The rope that controls a boat's sail comes up through a nylon post on deck and turns off towards the boom. At the post's top it needs a guide that it cannot saw through.

- Rope: 4 mm braided nylon, running in and out all day, leaving the top in any direction from aft to a little ahead of sideways.
- Post, measured from its flat top: a 14.3 mm bore 23 mm deep, continuing below at 11 mm.
- An 18 mm stop bead on the rope must never pass through the guide.
- The bead holds a magnet, which works a reed switch in the post, 16 mm from the rope's axis. The guide must not disturb it.
- Worst load: 990 N sideways at the guide's mouth, in a gybe.
- Salt spray and sun.
- Yearly need: two.

The guide must be hard, smooth, rustproof and practically non-magnetic, because a magnet and a reed switch work beside it. Stainless 316 meets all four. It is a round part, so it is turned from both ends and then polished for the rope.

The bore is 8 mm, twice the rope, and opens to 16 mm at the top, so that the rope may bend over a flare and not an edge. The 18 mm bead cannot pass that mouth. The lower end is eased to 9 mm.

The flare is a single curve of 4 mm radius, which runs smoothly out of the bore and into the flat top. Two straight cones to a 15 mm mouth would be simpler, but they would have sharp corners of 14, 37 and 39 degrees at the bore, between the cones and at the mouth, and these would chafe the rope.

A 20 mm flange rests on the post and the mouth stands 8 mm above it. A spigot 14 mm in diameter and 22 mm long fills the bore. With 990 N at the mouth, the nylon at the top of the bore sees about 20 MPa even without the flange's help: 990 / (14 x 22) x (4 + 6 x 8 / 22).

The part in FreeCAD (millimetres):

```python
"""Sheet lead."""

import math

import FreeCAD as App
import Part
from FreeCAD import Vector

LEAD_H, LEAD_D, LEAD_SEAT = 8, 14, 22
LEAD_FLARE = 4  # radius over which the rope bends
LEAD_OUTSIDE = [(LEAD_D / 2 - 0.5, -LEAD_SEAT), (LEAD_D / 2, 0.5 - LEAD_SEAT), (LEAD_D / 2, 0), (10, 0), (10, 5), (8.5, LEAD_H)]
LEAD_INSIDE = [(4.5, -LEAD_SEAT), (4, 1 - LEAD_SEAT), (4, LEAD_H - LEAD_FLARE)]

# the bore's upper edge
flare_r, flare_z = 4 + LEAD_FLARE, LEAD_H - LEAD_FLARE
flare_mid = LEAD_FLARE * math.sqrt(0.5)
flare = Part.Arc(
    Vector(flare_r, 0, LEAD_H),
    Vector(flare_r - flare_mid, 0, flare_z + flare_mid),
    Vector(4, 0, flare_z),
).toShape()

# half the section, from its (radius, z) lines
points = LEAD_INSIDE[::-1] + LEAD_OUTSIDE + [(flare_r, LEAD_H)]
lines = Part.makePolygon([Vector(r, 0, z) for r, z in points])
half_section = Part.Face(Part.Wire(lines.Edges + [flare]))

result = half_section.revolve(Vector(0, 0, 0), Vector(0, 0, 1), 360)
Part.show(result)
```
